Design the block that holds and insulates seven contacts in a metal trailer socket, minus 40 to 85 °C. Datum: the shell's rear edge and the plug's axis; angles anticlockwise from three o'clock, seen from the front.

- Contacts: one central, six on a 20.4 mm circle every 60° from 30°. Each has a 7 mm collar seated at 22 mm, a 6.5 mm knurl 4 mm long behind it, and 13 mm standing forward. The centre's 6 mm tail reaches back to 8 mm. Mating contacts are up to 7.5 mm outside.
- Plug barrel: 32 mm inside, 36 mm outside, stopping at 26.5 mm.
- Shell: a 36.5 mm bore starts at 21.2 mm. Ledges at 30, 150 and 252°, 28° wide, reach in to 15.8 mm radius and forward to 24.5 mm. A key at 270° stops rotation. A rib at 313°, 25 mm out, can catch a latch.

Fitters remove the block by hand, from behind, for wiring. It holds 100 N either way. 100,000 a year.

The ledges call for a bayonet, and the insulation for a moulding: PA6, injection-moulded.

Three claws, 25° wide and 2 mm thick, lie on the ledges. They reach 18 mm radius, and their front faces at 26.5 mm also stop the plug's barrel. A 3 mm flange behind the bore takes the pull. The gap between claws and flange is 3.5 mm against 3.3 mm ledges, so a hand can turn the block. Windows through the flange let the mould reach under the claws without slides.

An arm 2 mm thick and 20 mm long snaps 0.8 mm behind the rib, at 1.5 × 2 × 0.8 / 20² = 0.6 % strain. A tab on its tip, pressed inward from behind, frees it.

Seven joined shrouds, 8.4 mm inside at the mouth, leave room for the mating contacts and stand 0.5 mm past ours. The seats are 6.2 mm, so the knurls bite. A boss steadies the long centre tail, and the thick knots between shrouds are cored from behind.

CAD program (FreeCAD, mm):

```python
"""Insert."""

import FreeCAD as App
import Part
from FreeCAD import Vector
from math import cos, degrees, radians, sin, sqrt, tan

DRAFT = 1.5
MOULD_DRAFT = 0.8
EDGE_R = 0.6
CORNER_R = 1
BODY_R = 35.5
SEAT_R = 18.25
WALL = 1.5
CLAW_ANGLES = (30, 150, 252)
CLAW_SPAN = 25
LEDGE_R = 15.8
LEDGE_Z = 24.5
SEAT_Z = 21
LATCH_ANGLE, LATCH_X, LATCH_T, LATCH_L, LATCH_TIP = 340, 23, 2, 20, -11  # a spring arm on the flange bars the way back
THUMB_W, THUMB_H = 3, 6  # pressed inward from behind, this tab frees the arm
TUBE_R = SEAT_R + WALL
CONTACT_R, SLEEVE_ANGLES, PIN_ANGLES = 10.2, (90, 150, 270, 330), (30, 210)  # pattern of ISO 1724 type N
SHROUD_D, SHROUD_BORE, SHROUD_Z, WEB_R = 9.9, 8.4, 35.5, 11.2
SHELF_Z, SCOOP_D, SCOOP_X, SCOOP_Y, SCOOP_Z = 26.5, 5, 15.5, -1, 20  # the plug's barrel stops on the claws, level with the shelf
FLANGE_Z, FLOOR_Z, PLAY = 18, 22, 0.25
CORING_R, CORING_D, TAIL_BOSS_D = 12.9, 2.6, 8.8  # corings, and a boss that steadies and covers the centre tail
SOCKET_D = 6.2
TAIL_D, TAIL_L, CENTRE_TAIL_L = 6, 9, 14


def lean(height, angle=DRAFT):
    """How far a drafted face runs in over a height."""
    return height * tan(radians(angle))


HUB_R = LEDGE_R - PLAY


def polar(radius, angles):
    """Points on a circle about the origin, at the given angles."""
    return [(radius * cos(radians(a)), radius * sin(radians(a))) for a in angles]


def spread(body, points):
    """Copies of a body, one at each point."""
    return [body.translated(Vector(x, y, 0)) for x, y in points]


def about_z(body, angle):
    """A copy of a body, turned about the z axis."""
    return body.rotated(Vector(0, 0, 0), Vector(0, 0, 1), angle)


def turned(*outline, start=CLAW_ANGLES[2]):
    """A solid of revolution about z, from its outline of (radius, height), with its seam at the start angle."""
    points = [Vector(r, 0, z) for r, z in outline]
    face = Part.Face(Part.makePolygon(points + points[:1]))
    return about_z(face.revolve(Vector(0, 0, 0), Vector(0, 0, 1), 360), start)


def between(lower, upper):
    """A solid between two flat outlines, given as lists of matching edges."""
    faces = [Part.Face(Part.Wire(lower)), Part.Face(Part.Wire(upper))]
    for low, high in zip(lower, upper):
        a, b = low.valueAt(low.FirstParameter), low.valueAt(low.LastParameter)
        c, d = high.valueAt(high.FirstParameter), high.valueAt(high.LastParameter)
        if isinstance(low.Curve, Part.Circle):
            angle = degrees(low.LastParameter - low.FirstParameter)
            faces.append(Part.makeLine(a, c).revolve(low.Curve.Center, low.Curve.Axis, angle))
        else:
            faces.append(Part.Face(Part.makePolygon([a, b, d, c, a])))
    return Part.Solid(Part.Shell(faces))


def drafted(width, length, z0, z1, at=(0, 0), draft=DRAFT):
    """A block of width x length at z0 that narrows toward z1."""
    outlines = []
    for run, z in ((0, z0), (lean(abs(z1 - z0), draft), z1)):
        x, y = width / 2 - run, length / 2 - run
        corners = [Vector(at[0] + i * x, at[1] + j * y, z) for i, j in ((-1, -1), (1, -1), (1, 1), (-1, 1), (-1, -1))]
        outlines.append(Part.makePolygon(corners).Edges)
    return between(*outlines)


def sector(span, z0, z1, draft):
    """A wedge of so many degrees about +x whose two sides close in toward z1."""
    points = [Vector(x, y, z0) for x, y in [(0, 0), *polar(BODY_R, (-span / 2, 0, span / 2)), (0, 0)]]
    shift = lean(z1 - z0, draft) / sin(radians(span / 2))
    return Part.Face(Part.makePolygon(points)).extrude(Vector(shift, 0, z1 - z0))


def claw_band(*outline):
    """An outline turned about z and kept to the three claws."""
    piece = turned(*outline).common(sector(CLAW_SPAN, FLANGE_Z, SHELF_Z, MOULD_DRAFT))
    return [about_z(piece, a) for a in CLAW_ANGLES]


def claw_windows():
    """The room under the claws, open through the flange."""
    return claw_band((HUB_R - lean(LEDGE_Z - FLANGE_Z, MOULD_DRAFT), FLANGE_Z), (TUBE_R + 2, FLANGE_Z), (TUBE_R + 1, LEDGE_Z), (HUB_R, LEDGE_Z))


places = [(0, 0), *polar(CONTACT_R, SLEEVE_ANGLES + PIN_ANGLES)]
rise, claw = lean(SHROUD_Z - SEAT_Z, MOULD_DRAFT), SEAT_R - PLAY

# a straight arm beside the flange, with a tab for the thumb at its tip
inner, root = LATCH_X - LATCH_T, LATCH_TIP + LATCH_L


def arm_outline(run, z):
    """The edges of the arm at height z, where its sides have run in so far."""
    x0, x1, x2 = WEB_R + run, inner + run, LATCH_X - run
    y0, y1, y2 = LATCH_TIP + run, root + run, root + THUMB_W - run
    outer_r, inner_r = CORNER_R - run, CORNER_R + run
    mid = 1 - sqrt(0.5)
    a, b = Vector(x1, y0, z), Vector(x2, y0, z)
    c, d = Vector(x2, y2 - outer_r, z), Vector(x2 - outer_r, y2, z)
    e, f = Vector(x0, y2, z), Vector(x0, y1, z)
    g, h = Vector(x1 - inner_r, y1, z), Vector(x1, y1 - inner_r, z)
    return [
        Part.makeLine(a, b),
        Part.makeLine(b, c),
        Part.Arc(c, Vector(x2 - mid * outer_r, y2 - mid * outer_r, z), d).toShape(),
        Part.makeLine(d, e),
        Part.makeLine(e, f),
        Part.makeLine(f, g),
        Part.Arc(g, Vector(x1 - mid * inner_r, y1 - mid * inner_r, z), h).toShape(),
        Part.makeLine(h, a),
    ]


latch = between(arm_outline(0, FLANGE_Z), arm_outline(lean(SEAT_Z - FLANGE_Z, MOULD_DRAFT), SEAT_Z))
latch = latch.fuse(drafted(LATCH_T, THUMB_W, FLANGE_Z, FLANGE_Z - THUMB_H, (LATCH_X - LATCH_T / 2, LATCH_TIP + THUMB_W / 2)))

# Flange, and seven shrouds on a web
solid = turned((0, FLANGE_Z), (TUBE_R, FLANGE_Z), (TUBE_R - lean(SEAT_Z - FLANGE_Z), SEAT_Z), (0, SEAT_Z))
web = turned((0, SEAT_Z), (WEB_R + rise, SEAT_Z), (WEB_R, SHROUD_Z), (0, SHROUD_Z))
shroud = turned((0, SEAT_Z), (SHROUD_D / 2 + rise, SEAT_Z), (SHROUD_D / 2, SHROUD_Z), (0, SHROUD_Z), start=180)
shroud = shroud.translated(Vector(CONTACT_R, 0, 0))
solid = solid.fuse([web] + [about_z(shroud, a) for a in SLEEVE_ANGLES + PIN_ANGLES]).removeSplitter()
grooves = [e for e in solid.Edges if e.BoundBox.ZMin < SHROUD_Z - 1 < e.BoundBox.ZMax]
solid = solid.makeFillet(EDGE_R, grooves)
solid = solid.fuse(about_z(latch, LATCH_ANGLE))

# A shelf between the upper claws, on a step with a scoop at each end
hub = turned((0, SEAT_Z), (HUB_R, SEAT_Z), (HUB_R - rise, SHROUD_Z), (0, SHROUD_Z))
shelf = about_z(sector(CLAW_ANGLES[1] - CLAW_ANGLES[0], SEAT_Z, SHELF_Z, MOULD_DRAFT), 90)
step = drafted(4 * TUBE_R, TUBE_R, SEAT_Z, LEDGE_Z, (0, TUBE_R / 2), MOULD_DRAFT)
solid = solid.fuse(hub.common(shelf.fuse(step)))
scoop = turned((0, SCOOP_Z), (SCOOP_D / 2, SCOOP_Z), (SCOOP_D / 2 + rise, SHELF_Z), (0, SHELF_Z))
solid = solid.cut(spread(scoop, [(-SCOOP_X, SCOOP_Y), (SCOOP_X, SCOOP_Y)]))
solid = solid.fuse(
    claw_band((CONTACT_R, SEAT_Z), (claw, SEAT_Z), (claw - lean(SHELF_Z - SEAT_Z, MOULD_DRAFT), SHELF_Z), (CONTACT_R, SHELF_Z))
)
solid = solid.cut(claw_windows())

# Seats of the contacts, and the boss round the centre tail
seat = turned((0, FLANGE_Z), (SOCKET_D / 2, FLANGE_Z), (SOCKET_D / 2, FLOOR_Z), (SHROUD_BORE / 2 - rise, FLOOR_Z),
              (SHROUD_BORE / 2, SHROUD_Z), (0, SHROUD_Z))
solid = solid.cut(spread(seat, places))
end = FLANGE_Z + TAIL_L - CENTRE_TAIL_L
solid = solid.fuse(turned((TAIL_D / 2, end), (TAIL_BOSS_D / 2 - rise, end), (TAIL_BOSS_D / 2, FLANGE_Z), (SOCKET_D / 2, FLANGE_Z)))

# The shelf and the knots between the shrouds are cored from behind
for spots, end in ((polar(CORING_R, (60, 120)), SHELF_Z - WALL), (polar(CONTACT_R / sqrt(3), range(0, 360, 60)), FLOOR_Z)):
    coring = turned((0, FLANGE_Z), (CORING_D / 2, FLANGE_Z), (CORING_D / 2 - rise, end), (0, end))
    solid = solid.cut(spread(coring, spots))

result = solid.removeSplitter()
Part.show(result)
```
